- Right-hand rocker of a toy's water pump: a crank link swings it 32 degrees, and it moves the piston rod.
- Datum: pivot axis; x toward the link, y toward the rod, z outward from the machine's middle.
- Pivot: split peg on the gearbox, 4.0 mm in diameter, from the wall at z 13.5 to z 20.3, barbs catching at 19.2.
- Link peg at x 15.2: 4.0 mm in diameter, from z 22.7 to 28.3, barbs catching at 27.2. The link lies below the eye, from z 20.2 to 22.7; from 4.6 mm off the peg's axis it thickens toward the crank, up to z 25.7. The crank disc beside the eye has its outer face at z 20.
- Piston rod's cross bar at y 30.5: neck 3.2 mm in diameter, between shoulders at z 13.5 and 17.2. It must go in and out by hand, along y.
- Other models need a 4.2 mm hole at (-8.3, 30), from z 9.5 to 17.
- Load: 14 N at the link, 6.8 N at the cross bar.
- 100,000 a year.

The three joints lie at three depths, which shapes the piece. A plate from z 13.7 to 20.3 rides on the gearbox's peg. From it a bridge steps outward to the link's eye, which lies over the crank link and begins at z 22.9. The upper end thins to 3.3 mm, so it fits between the shoulders of the cross bar.

The rod joint is an open fork. Its seat is 3.4 mm wide and its throat 2.6 mm, so the 3.2 mm neck has to spread it by 0.3 mm a side. Slots leave two slender arms, about 1.4 mm wide, that can bend that far. Part of the rod's force points toward the mouth, so the hold needs a pull test.

ABS gives the spring and stiffness, and injection moulding makes the stepped shape in one piece. The parting follows the inner face, with a step under the raised arm. Pockets from that side leave 1.4 mm skins over plate and arm. The spare hole's boss reaches inward to z 9.5 and is braced by a thin fin.

CAD program (CadQuery, mm):

```python
"""Rocker right. The left rocker is drawn with z outward, then mirrored: in the result z runs inward, so the brief's z 20 is z -20."""

import math
import cadquery as cq

DRAFT = 1
THICK = 5
WIDE = 7.2
RIM = 1.1
FLOOR = 1.4
BOSS = 7
HOLE, SEAT, SEAT_DEPTH = 4.2, 5.2, 1.2
PLAY = 0.2
LEAST_DRAFT = 0.6
DISC_OUT = 20
LINK_THIN = 2.5
ROCKER_ARM = 15.2
ROCKER_REACH = 30.5
ROCKER_IN, ROCKER_SIDE, ROCKER_WEB, ROCKER_ARM_OUT, ROCKER_BOSS_IN = 13.7, 20.3, 17, 27.5, 9.5
ROCKER_ARM_IN, ROCKER_EYE_OUT = DISC_OUT + LINK_THIN + 2 * PLAY, ROCKER_ARM_OUT + 0.8
ROCKER_PLATE = [(-3.7, -3.7, 3.6), (3.2, -3.7, 3.2), (6.6, 6, 12), (6.6, 23), (3.6, 27), (-3.7, 27)]
ROCKER_GUSSET = [(-2, 20), (6, 11), (10.5, 11), (10.5, 14), (6.4, 24), (3.6, 27.5), (3.6, 33, 1), (-3.6, 33, 1), (-8, 31), (-8, 27), (-3.4, 22)]
ROCKER_BRIDGE = [(5.6, ROCKER_IN), (11, ROCKER_IN), (11.2, ROCKER_ARM_IN), (13, ROCKER_ARM_IN), (13, ROCKER_ARM_OUT), (11.6, ROCKER_ARM_OUT), (5.6, ROCKER_SIDE - 1)]
ROCKER_HAND = [(11.5, -3.7, 3.6), (18.9, -3.7, 3.6), (18.9, 11.3, 2.5), (11.5, 11.3)]
ROCKER_BOSS = (-8.3, 30)
ROCKER_BRACE = [(5.6, 11), (10.5, 11), (5.6, 19.4)]
ROCKER_FIN, ROCKER_FIN_ANGLE = [(3, ROCKER_BOSS_IN + 0.4), (3, ROCKER_IN), (9, ROCKER_IN)], -52  # from the boss's axis
NECK, CLIP_GRIP, CLIP_ARM, CLIP_SLOT, CLIP_ROOT = 3.2, 0.3, 1.45, 1, 26


def shape(corners, z, inset=0):
    """A counterclockwise polygon at height z, moved inward by the inset; a corner with a third number is rounded by that radius."""
    points = [cq.Vector(corner[0], corner[1], z) for corner in corners]
    up = cq.Vector(0, 0, 1)
    bends = []
    for i, corner in enumerate(corners):
        before = up.cross((points[i] - points[i - 1]).normalized())
        after = up.cross((points[(i + 1) % len(points)] - points[i]).normalized())
        miter = (before + after) * (1 / (1 + before.dot(after)))
        radius = corner[2] if len(corner) == 3 else inset
        center = points[i] + miter * radius
        bends.append([center - way * (radius - inset) for way in (before, miter.normalized(), after)])
    edges = []
    for i, corner in enumerate(corners):
        edges.append(cq.Edge.makeLine(bends[i - 1][2], bends[i][0]))
        if len(corner) == 3:
            edges.append(cq.Edge.makeThreePointArc(*bends[i]))
    return cq.Wire.assembleEdges(edges)


def rectangle(x0, x1, y0, y1):
    x0, x1 = sorted((x0, x1))
    return [(x0, y0), (x1, y0), (x1, y1), (x0, y1)]


def drafted(corners, start, end, angle=DRAFT):
    """The outline extruded from z = start to z = end, narrowing by the draft as it goes."""
    inset = abs(end - start) * math.tan(math.radians(angle))
    solid = cq.Solid.makeLoft([shape(corners, start), shape(corners, end, inset)], True)
    return cq.Workplane(obj=solid)


def disc(point, diameter, start, end, angle=DRAFT):
    """A round boss from z = start to z = end, narrowing by the draft as it goes."""
    height = abs(end - start)
    radius = diameter / 2
    tip = radius - height * math.tan(math.radians(angle))
    solid = cq.Solid.makeCone(radius, tip, height, cq.Vector(*point, start), cq.Vector(0, 0, end - start))
    return cq.Workplane(obj=solid)


def side_profile(corners, plane, half):
    """An outline in an upright plane, extruded to both sides."""
    return cq.Workplane(plane).polyline(corners).close().extrude(half, both=True)


def pin_hole(point, base, thick, under=True, over=True):
    """Pin hole: a straight land, and toward each face either a seat for the pin's collar or barb or a slight flare."""
    top = base + thick
    land = (max(base + SEAT_DEPTH, top - THICK + SEAT_DEPTH), top - SEAT_DEPTH)
    ends = []
    for seated, start, face in ((under, land[0], base), (over, land[1], top)):
        radius = (SEAT if seated else HOLE) / 2
        flare = radius + abs(face - start) * math.tan(math.radians(DRAFT if seated else 0.7))
        ends.append([(start, HOLE / 2), *[(start, radius)] * seated, (face, flare), (face, 0)])
    return (
        cq.Workplane("ZX")
        .polyline(ends[0][::-1] + ends[1])
        .close()
        .revolve(360, (0, 0, 0), (1, 0, 0))
        .translate((*point, 0))
    )


def clip_mouth(journal, reach, start, end, grip=CLIP_GRIP):
    """A seat for a journal at the origin, with a narrower throat and a lead-in toward +y."""
    throat = journal / 2 - grip
    lead_in = [(-throat, 0), (throat, 0), (throat, reach - 1), (throat + 0.8, reach + 1), (-throat - 0.8, reach + 1), (-throat, reach - 1)]
    return disc((0, 0), journal + PLAY, start, end, -DRAFT).union(drafted(lead_in, start, end, -DRAFT))


def make_rocker_left():
    fin = (
        side_profile(ROCKER_FIN, "XZ", RIM / 2)
        .rotate((0, 0, 0), (0, 0, 1), ROCKER_FIN_ANGLE)
        .translate((*ROCKER_BOSS, 0))
    )
    cell = drafted(
        [(-2.4, 3), (4.2, 3), (5.2, 6), (5.2, 21.6), (-2.4, 21.6)], ROCKER_IN, ROCKER_SIDE - FLOOR
    ).cut(disc((0, 0), WIDE + 0.8, ROCKER_IN, ROCKER_SIDE - FLOOR, -DRAFT))
    bridge = side_profile(ROCKER_BRIDGE, "XZ", 20).intersect(
        drafted(rectangle(0, 20, 4.8, 11.3), ROCKER_IN, ROCKER_ARM_OUT, LEAST_DRAFT)
    )

    # they leave two springy arms round the cross bar's neck
    inner, outer = (NECK + PLAY) / 2, (NECK + PLAY) / 2 + CLIP_ARM
    slots = [
        rectangle(side * (inner - CLIP_SLOT), side * (inner + 0.05), CLIP_ROOT, ROCKER_REACH + 0.2)
        for side in (-1, 1)
    ]
    slots.append(rectangle(-outer - CLIP_SLOT, -outer, CLIP_ROOT, 40))
    slots.append(rectangle(outer, 10, CLIP_ROOT, 40))

    rocker = (
        drafted(ROCKER_PLATE, ROCKER_IN, ROCKER_SIDE)
        .cut(side_profile([(23, ROCKER_SIDE), (27.2, ROCKER_WEB), (27.2, ROCKER_SIDE)], "YZ", 10))
        .union(drafted(ROCKER_GUSSET, ROCKER_IN, ROCKER_WEB))
        .union(disc(ROCKER_BOSS, WIDE, ROCKER_IN, ROCKER_WEB))
        .union(disc(ROCKER_BOSS, WIDE, ROCKER_IN, ROCKER_BOSS_IN))
        .union(bridge)
        .union(drafted(ROCKER_HAND, ROCKER_ARM_IN, ROCKER_ARM_OUT))
        .union(disc((ROCKER_ARM, 0), BOSS, ROCKER_ARM_OUT, ROCKER_EYE_OUT))
        .union(drafted(ROCKER_BRACE, ROCKER_WEB, ROCKER_SIDE - 1))
        .union(fin)
        .cut(cell)
        .cut(drafted(rectangle(7, 9.8, 6.1, 10), ROCKER_IN, ROCKER_SIDE - 1))
        .cut(drafted(rectangle(12.8, 17.6, 4, 10), ROCKER_ARM_IN, ROCKER_ARM_OUT - FLOOR))
        .cut(pin_hole((0, 0), ROCKER_IN, ROCKER_SIDE - ROCKER_IN, under=False))
        .cut(pin_hole((ROCKER_ARM, 0), ROCKER_ARM_IN, ROCKER_EYE_OUT - ROCKER_ARM_IN, under=False))
        .cut(pin_hole(ROCKER_BOSS, ROCKER_BOSS_IN, ROCKER_WEB - ROCKER_BOSS_IN, under=False, over=False))
        .cut(clip_mouth(NECK, 2.5, ROCKER_IN, ROCKER_WEB).translate((0, ROCKER_REACH, 0)))
    )
    for slot in slots:
        rocker = rocker.cut(drafted(slot, ROCKER_IN, ROCKER_SIDE, -LEAST_DRAFT))
    return rocker


result = make_rocker_left().mirror("XY")
```
